Two hydraulic rods lift the inner mast of a stacker by its top. This part joins rods, rails and chain sheaves. X is from the truck's rear face, y from the middle, z from the rails' upper ends.
- Inner rails: x 40 to 165, y ±208 to ±248.
- Rods end at z 0, (110, ±330), each with an M12 thread; up to 22 kN upward each.
- Sheave cheeks meet it at x −42 to 40, y ±212 to ±237. Each sheave pulls down 15.2 kN at x −32.
- Chain guards, 20 x 32, hang below at x −32, y ±190 and −146.
- When lowered it lands on the outer rails: x 40 to 165, y ±252 to ±292.
- A laser scanner looks across the lowered mast from z 31 upward.
- 150 a year; indoors.

The rods push 82 mm outside the rails, so the plate works as a bracket at each end. At the rail's outer face it is about 203 mm wide. With 30 mm of S355 the stress at the highest rod force is 22,000 x 82 / (203 x 30² / 6) = 59 MPa.

Thirty millimetres also keeps it below the scanner's view. The rod screws are countersunk for the same reason.

The outline, plasma-cut in one piece, goes only where something is attached: out to the rods, back over both rails, and forward over cheeks and chain guards. Its slanting front edge leaves up to 6 mm of each cheek's outer front corner bare; 76 of the cheek's 82 mm still meet the plate there. In the middle a strip 75 mm wide ties the two sides together. This is the weakest section: the rods push 128 mm outside the mean pull of rails and sheaves, so if the rails took no bending it would see 22,000 x 128 / (75 x 30² / 6) = 250 MPa, still below S355's yield. The ends cover the outer rails, so the plate itself is the lower stop. Its corners are rounded to 14 mm.

The model, in OpenSCAD:

```openscad
// Top plate. Here z is from the floor, with the mast lowered: the rails' upper ends are at 2,260.

$fn = 96;
eps = 0.01;

SIDES = [-1, 1];
CLEAR_12 = 13.5;
MAST_X = 102.5;
CHANNEL_W = 125;
CHANNEL_H = 40;
MAST_REAR = MAST_X + CHANNEL_W / 2;
OUTER_Y = 292;
STAGE_STEP = 44;
INNER_Y = OUTER_Y - STAGE_STEP;
MAST_TOP = 2260;
TOP_PLATE_T = 30;
CYLINDER_X = 110;
CYLINDER_Y = 330;

// Clearance hole, countersunk for ISO 10642, going down from the origin.
module sunk(d, clear, depth) {
    head_r = 1.12 * d;
    translate([0, 0, -depth - eps])
        cylinder(h = depth + 2 * eps, d = clear);
    translate([0, 0, -head_r])
        cylinder(h = head_r + eps, r1 = 0, r2 = head_r + eps);
}

// Rounds inner and outer corners alike.
module rounded(radius) {
    offset(r = radius)
        offset(r = -2 * radius)
            offset(delta = radius)
                children();
}

// Closes half an outline about its first axis.
function mirrored(points) = concat(
    points,
    [for (i = [len(points) - 1 : -1 : 0]) [points[i][0], -points[i][1]]]
);

reach = CYLINDER_Y + 22;
points = [
    [-45, 205],
    [-2, reach],
    [CYLINDER_X + 24, reach],
    [MAST_REAR + 6, OUTER_Y],
    [MAST_REAR + 6, INNER_Y - CHANNEL_H - 12],
    [75, INNER_Y - CHANNEL_H - 12],
    [30, 140]
];

difference() {
    translate([0, 0, MAST_TOP])
        linear_extrude(height = TOP_PLATE_T)
            rounded(14)
                polygon(mirrored(points));

    for (s = SIDES)
        translate([CYLINDER_X, s * CYLINDER_Y, MAST_TOP + TOP_PLATE_T])
            sunk(12, CLEAR_12, TOP_PLATE_T);
}
```
